This housing holds a pickup's rear axle gears. Measure forward from the axle's centre line, the rest from the flange's centre.
- Axle housing: face at 50 mm, ten M10 studs on a 242 circle, centred in a 220 opening, which is notched above and below to let the ring gear through.
- Pinion axis: 30 below, 25 right. Bearing cups 80 across at 116 to 141, 2 mm shim in front, and 72 across at 182 to 204, 1 mm ring behind. Shaft seal 75 x 10, ending at 228.
- Differential: bearing cups 75 across, 80.5 to 96 out each side, 2.5 mm shims outside. Caps hold their rear halves, on M12 bolts 46 above and below, 86.5 out.
- Ring gear: 222 across, from 33 left to 2 right.
- Spigots: connector 16, from the front, 70 up, 60 right; switch 20, from the right, 10 down, 80 forward.
- Tooth force: 62 kN, both ways.
- Oil inside, salt and mud outside.
- 60,000 a year.

The part has to hold two gears to each other under 62 kN, so stiffness comes first. I choose ductile iron, sand cast round a core. I estimate up to 480 MPa in the corner of a pedestal's foot in reverse; grey iron breaks at about 250, ductile at about 500, though it yields locally. That needs testing.

The flange is 268 mm across and 13 mm thick. A bell narrows from it to the nose, and ribs tie the two together. The pedestals are 27.5 mm thick at the joint and widen from 130 mm there to 146 at the foot. Their feet carry the 220 mm spigot.

The gear's chamber reaches a radius of about 123 mm, 12 more than the gear. A channel over the top leads thrown oil between the pinion bearings, and another underneath leads it back from the seal.

Both pinion seats are bored in one clamping, and the differential's seats with the caps on. Two notches in the rear cup's shoulder let a drift reach it.

CAD program (build123d, mm):

```python
"""Carrier. Z points forward from the axle's centre line, X up and Y to the right."""

from functools import cache
from math import cos, radians, sin
from build123d import *

def sind(angle): return sin(radians(angle))


def cosd(angle): return cos(radians(angle))


def polar(r, angle): return r * cosd(angle), r * sind(angle)


TIGHT = 0.015
OFFSET, PINION_SIDE = 30, 25  # the pinion's axis lies so far below the axle, and so far to the right
HEAD_BACK = 109
HEAD_R = 40
CASE_BEARING = (45, 75, 20, 20, 15.5)  # 32009
HEAD_BEARING = (40, 80, 32, 32, 25)  # 33208
TAIL_BEARING = (35, 72, 28, 28, 22)  # 33207
LIP_BACK = 98.5
LIP_R = 33.5  # the shoulders and shims of 32009 and 33208 clear their cages from 67 across
SEAT_R = CASE_BEARING[1] / 2
HEAD_CUP_BACK, DEPTH_SHIM = HEAD_BACK + HEAD_BEARING[2], 2
TAIL_CUP_BACK, SHEET = 182, 1
NOSE_END, NOSE_STEP, STEP_R = 228, 221.5, 48.5
SEAL_R = 37.5
SEAL_W = 10
FACE, FLANGE_BACK, FLANGE_R, PILOT_R, PILOT_H = 50, 63, 134, 110, 7
FLANGE_HOLES, FLANGE_HOLE_R, FLANGE_HOLE_D, SPOT_D, SPOT = 10, 121, 11, 25, FLANGE_BACK - 1.5  # the spot faces take flange nuts and their socket
RIM_PAD, RIM_PAD_FROM, RIM_PAD_TO = 1.5, 63, 87  # height, and degrees from the top
NOSE = (-OFFSET, PINION_SIDE)
BELL = [(FLANGE_BACK, 0, 108.5), (80, 0.15, 101), (100, 0.45, 85), (120, 0.8, 67), (140, 1, 57)]  # z, share of the way to the pinion's axis, radius
SNOUT = [(0, 140), (57, 140), (53, 165, 80), (50.5, NOSE_END), (0, NOSE_END)]
BELL_ROOM = [(FACE, 0, PILOT_R), (FLANGE_BACK, 0, 102), (80, 0.15, 91), (98, 0.5, 72), (112, 1, 50)]
GEAR_ROOM = [(0, 10), (100, 10, 10), (124, -12, 10), (121, -36, 20), (114, -54, 8), (94, -64, 8), (0, -64)]  # radius, place along the axle
GEAR_BULGE = [(0, 17), (103, 17, 15), (131, -9, 17), (128, -37, 25), (120, -59, 15), (96, -71, 15), (0, -71)]
PEDESTAL_IN, PEDESTAL_OUT, PEDESTAL_TOP, PEDESTAL_FOOT = 76, 106, 65, 73
MOUTH, MOUTH_R = 79, 40.5  # the seats open out toward the middle
RIBS = [(90, 86, 200), (45, 106, 206), (270, 129, 200), (315, 141, 200)]  # angle, reach at the flange, end on the nose
LUGS = [(25, 134, 80), (61, 130, 88)]  # angle, reach, top
CAP_BOLT = 46
CAP_BOLT_SIDE = 86.5
CAP_TAP = 28
CAP_DRILL = 32
PORT, PORT_FACE, PORT_D, PORT_W, PORT_BOLT = (70, 60), 98, 16, 20, (83, 47)  # harness connector
PORT_END, BOSS_R = 65, 13.5  # its boss runs on inside the wall, so that the bore is closed all round and ends square
SWITCH, SWITCH_FACE, SWITCH_D, SWITCH_EAR = (-10, 80), 109, 20, 19  # X and Z of the switch's axis


def outline(corners):
    """A face through (x, y) corners; a third number rounds that corner."""
    with BuildSketch() as sketch:
        Polygon(*[corner[:2] for corner in corners], align=None)
        for x, y, *radius in corners:
            if radius:
                fillet(sketch.vertices().sort_by_distance((x, y, 0))[0], radius[0])
    return sketch.sketch


def turned(corners, arc=360):
    """A solid of revolution about Z through (radius, z) corners."""
    with BuildPart() as body:
        with BuildSketch(Plane.XZ):
            add(outline(corners))
        revolve(axis=Axis.Z, revolution_arc=arc)
    return body.part


def ring(inner, outer, start, end):
    return turned([(inner, start), (outer, start), (outer, end), (inner, end)])


def tapped(d, pitch, tap, drill):
    """A blind tapped hole that runs from z = 0 toward +Z."""
    return turned([(0, 0), (d / 2, 0), (d / 2, tap), ((d - pitch) / 2, tap), ((d - pitch) / 2, drill), (0, drill)])


ON_AXLE = Plane((0, 0, 0), (0, 0, 1), (0, 1, 0)).location  # the axle's frame within the carrier
PORT_MIDDLE = ((PORT[0] + PORT_BOLT[0]) / 2, (PORT[1] + PORT_BOLT[1]) / 2)
FLANGE_HOLE_PLACES = [polar(FLANGE_HOLE_R, k * 360 / FLANGE_HOLES) for k in range(FLANGE_HOLES)]
CAP_BOLT_PLACES = [(up * CAP_BOLT, side * CAP_BOLT_SIDE) for side in (1, -1) for up in (1, -1)]
HEAD_CUP_R, TAIL_CUP_R, CHAMBER_R = HEAD_BEARING[1] / 2 - 2 * TIGHT, TAIL_BEARING[1] / 2 - 2 * TIGHT, 32
SEAL_SEAT, HEAD_FLOOR, TAIL_FLOOR = SEAL_R - TIGHT, HEAD_CUP_BACK + DEPTH_SHIM, TAIL_CUP_BACK - SHEET
NOSE_BORES = [(0, 110), (HEAD_CUP_R + 1, 110), (HEAD_CUP_R + 1, 113), (HEAD_CUP_R, 113), (HEAD_CUP_R, HEAD_FLOOR), (LIP_R, HEAD_FLOOR),
              (CHAMBER_R, TAIL_FLOOR - 3), (CHAMBER_R, TAIL_FLOOR), (TAIL_CUP_R, TAIL_FLOOR), (TAIL_CUP_R, NOSE_END - SEAL_W), (SEAL_SEAT, NOSE_END - SEAL_W),
              (SEAL_SEAT, NOSE_END - 1), (SEAL_SEAT + 1, NOSE_END), (0, NOSE_END)]
RIM = [polar(FLANGE_R + rise, angle) for rise, angle in ((0, RIM_PAD_TO + 5), (RIM_PAD, RIM_PAD_TO), (RIM_PAD, RIM_PAD_FROM), (0, RIM_PAD_FROM - 5))]


def bell(rows):
    with BuildPart() as body:
        for z, share, radius in rows:
            with BuildSketch(Plane.XY.offset(z)), Locations((NOSE[0] * share, NOSE[1] * share)):
                Circle(radius)
        loft()
    return body.part


def rib(angle, foot, top, end, wide, thin, edge):
    """A rib on the pinion's axis, from its reach foot at the flange to its reach top at z = end."""
    with BuildPart() as body:
        for z, reach, width in ((FLANGE_BACK, foot, wide), (end, top, thin)):
            with BuildSketch(Plane.XY.offset(z)), Locations(Pos(*NOSE) * Rot(0, 0, angle) * Pos(reach / 2, 0)):
                RectangleRounded(reach, width, edge)
        loft()
    return body.part


def switch_pad(y):
    x, top = SWITCH[0], SWITCH[1] + SWITCH_EAR + 10
    return Plane.XZ.offset(-y) * outline([(x - 18, FLANGE_BACK - 1), (x + 18, FLANGE_BACK - 1), (x + 16, top, 12), (x - 16, top, 12)])


@cache
def carrier_outside():
    bulge = split(ON_AXLE * turned(GEAR_BULGE), Plane.XY.offset(FLANGE_BACK))
    ribs = [rib(angle, foot, 50, end, 11, 6, 2.5) for angle, foot, end in RIBS]
    spine = rib(0, 141, 55, NOSE_END - 5, 27, 21, 6)  # carries the oil passage
    belly = rib(180, 70, 59, NOSE_END - 5, 28, 26, 10)  # carries the oil's way back
    with BuildPart() as body:
        add([bell(BELL), Pos(*NOSE) * turned(SNOUT)])
        for feature, blend in [(bulge, 6), *[(one, 2.5) for one in ribs], (spine, 3), (belly, 3)]:
            add(feature)
            fillet(body.edges(Select.NEW), blend)
        add(ring(0, FLANGE_R, FACE, FLANGE_BACK))
        fillet(body.faces().filter_by(Plane.XY).sort_by(Axis.Z)[1].inner_wires()[0].edges(), 2)
        for angle, reach, top in LUGS:  # pads by which the casting is located
            with BuildPart(Plane.XY.offset(FLANGE_BACK - 3), mode=Mode.PRIVATE) as lug:
                with BuildSketch(Plane.XY.offset(FLANGE_BACK - 3)), Locations(Rot(0, 0, angle) * Pos(reach - 28, 0)):
                    RectangleRounded(54, 22, 4)
                extrude(amount=top - FLANGE_BACK + 3, taper=2)
                fillet(lug.edges().group_by(Axis.Z)[-1], 2.5)
            add(lug.part)
        with BuildSketch(Plane.XY.offset(FLANGE_BACK - 1)):  # pad of the harness connector
            SlotCenterPoint(PORT_MIDDLE, PORT, 28)
        extrude(amount=PORT_FACE - FLANGE_BACK + 1, taper=1.5)
        extrude(switch_pad(SWITCH_FACE), amount=45, dir=(0, -1, 0))
    return body.part


@cache
def carrier_room():
    with BuildPart() as room:
        add(bell(BELL_ROOM))
        with BuildSketch(Plane.YZ):  # the pedestals run on down to the wall
            Polygon((-PEDESTAL_IN, FACE - 1), (PEDESTAL_IN, FACE - 1), (PEDESTAL_IN, 120), (-PEDESTAL_IN, 120), align=None)
        extrude(amount=FLANGE_R, both=True, mode=Mode.INTERSECT)
        with BuildSketch(Plane.XY.offset(PORT_END)), Locations((PORT[0] + BOSS_R, PORT[1] + BOSS_R)):  # boss of the harness connector, in the corner of wall and pedestal
            RectangleRounded(4 * BOSS_R, 4 * BOSS_R, BOSS_R)
        extrude(amount=PORT_FACE - PORT_END, taper=-1.5, mode=Mode.SUBTRACT)
        fillet(room.edges(Select.NEW), 3)
        add(ON_AXLE * turned(GEAR_ROOM))
        split(bisect_by=Plane.XY.offset(FACE))
        add(Pos(*NOSE) * turned([(0, 70), (HEAD_R + 5, 70), (HEAD_R + 5, 111, 4), (0, 111)]))
        with BuildSketch(Plane.XZ.offset(-PINION_SIDE)):  # oil runs in over the top to between the bearings, and back from the seal underneath
            add(outline([(86, 80), (37, 175, 6), (-10, 175), (-10, 160), (28, 160, 4), (58, 80)]))
            add(outline([(-91, 80), (-83, 215, 6), (-55, 215), (-55, 205), (-72, 205, 3), (-79, 80)]))
        extrude(amount=6, both=True)
        with BuildSketch(Plane.YZ.offset(NOSE[0])), Locations((PINION_SIDE, HEAD_FLOOR)):  # two notches let a drift reach the head bearing's cup
            add(outline([(-36.5, -4), (36.5, -4), (38.5, 1), (38.5, 10, 6), (30, 30), (-30, 30), (-38.5, 10, 6), (-38.5, 1)]))
        extrude(amount=7, both=True)
        with BuildSketch(Plane.XZ.offset(-60)), Locations((SWITCH[0], SWITCH[1] - 4)):  # room for the switch's probe
            RectangleRounded(26, 33, 6)
        extrude(amount=-35)
        add(Pos(*PORT) * turned([(0, FACE), (11.5, FACE), (11.5, FLANGE_BACK - 1), (PORT_D / 2 + 1.5, PORT_END), (0, PORT_END)]))  # room for the plug
    return room.part


@cache
def pedestals(stock=0):
    with BuildPart() as pair:
        with BuildSketch(Plane.YZ):
            add(outline([(PEDESTAL_IN + 1, -stock), (PEDESTAL_OUT - 1.5, -stock), (PEDESTAL_OUT - 0.8, 39, 12), (PILOT_R + 5, FACE - 4), (PILOT_R + 5.1, FACE), (PEDESTAL_IN, FACE)]))
        extrude(amount=PEDESTAL_FOOT + 1, both=True)
        mirror(about=Plane.XZ)
        with BuildSketch(Plane.XZ):
            Polygon((-PEDESTAL_TOP, -stock), (PEDESTAL_TOP, -stock), (PEDESTAL_FOOT, FACE), (-PEDESTAL_FOOT, FACE), align=None)
        extrude(amount=FLANGE_R, both=True, mode=Mode.INTERSECT)
        skin = PILOT_R + stock
        add(turned([(0, -stock), (skin - 0.5 - stock / 3, -stock), (skin - 0.5, FACE - PILOT_H), (skin, FACE - PILOT_H), (skin, FACE), (0, FACE)]), mode=Mode.INTERSECT)
    return pair.part


def axle_bore():
    return turned([(0, 70), (MOUTH_R, 70), (MOUTH_R, MOUTH), (SEAT_R, MOUTH), (SEAT_R, LIP_BACK), (LIP_R, LIP_BACK), (LIP_R, 120), (0, 120)])


on_switch = Plane((SWITCH[0], SWITCH_FACE, SWITCH[1]), (0, 0, 1), (0, -1, 0)).location
with BuildPart() as carrier:
    add(carrier_outside())
    with BuildSketch(Plane.XY.offset(FACE)):  # pad on the rim
        with BuildLine():
            RadiusArc(*RIM[1:3], FLANGE_R + RIM_PAD)
            Polyline(*RIM[2:], polar(FLANGE_HOLE_R, RIM_PAD_FROM), polar(FLANGE_HOLE_R, RIM_PAD_TO), *RIM[:2])
        make_face()
    extrude(amount=FLANGE_BACK - FACE)
    add(turned([(FLANGE_R - 2.5, FACE - 1), (FLANGE_R + 4, FACE - 1), (FLANGE_R + 4, FACE + 5.5)]), mode=Mode.SUBTRACT)
    add(Pos(*NOSE) * ring(STEP_R, 70, NOSE_STEP, NOSE_END + 1), mode=Mode.SUBTRACT)
    add(carrier_room(), mode=Mode.SUBTRACT)
    add(pedestals())
    add(Pos(*NOSE) * turned(NOSE_BORES), mode=Mode.SUBTRACT)
    add([ON_AXLE * axle_bore(), ON_AXLE * Rot(180, 0, 0) * axle_bore()], mode=Mode.SUBTRACT)
    with Locations(*FLANGE_HOLE_PLACES):
        r = FLANGE_HOLE_D / 2
        add(turned([(0, FACE), (r + 0.7, FACE), (r, FACE + 0.7), (r, SPOT), (SPOT_D / 2, SPOT), (SPOT_D / 2, 120), (0, 120)]), mode=Mode.SUBTRACT)
    with Locations(*CAP_BOLT_PLACES):
        add(tapped(12, 1.25, CAP_TAP, CAP_DRILL), mode=Mode.SUBTRACT)
    with BuildSketch(Plane.XY.offset(PORT_FACE)):
        SlotCenterPoint(PORT_MIDDLE, PORT, PORT_W)
    extrude(amount=20, mode=Mode.SUBTRACT)
    with Locations((*PORT, PORT_FACE)):
        Cylinder(PORT_D / 2, 2 * (PORT_FACE - FACE), mode=Mode.SUBTRACT)
        Cone(PORT_D / 2 - 1, PORT_D / 2 + 3, 4, mode=Mode.SUBTRACT)  # lead-in for the O-ring
    with Locations(on_switch):
        Cylinder(SWITCH_D / 2, 40, mode=Mode.SUBTRACT)
        Cone(SWITCH_D / 2 + 3, SWITCH_D / 2 - 1, 4, mode=Mode.SUBTRACT)
        Box(2 * (SWITCH[1] - FLANGE_BACK), 60, 5, align=(Align.CENTER, Align.CENTER, Align.MAX), mode=Mode.SUBTRACT)
    with Locations(Pos(*PORT_BOLT, PORT_FACE) * Rot(180, 0, 0), on_switch * Pos(SWITCH_EAR, 0)):
        add(tapped(6, 1, 11, 14), mode=Mode.SUBTRACT)

result = carrier.part
```
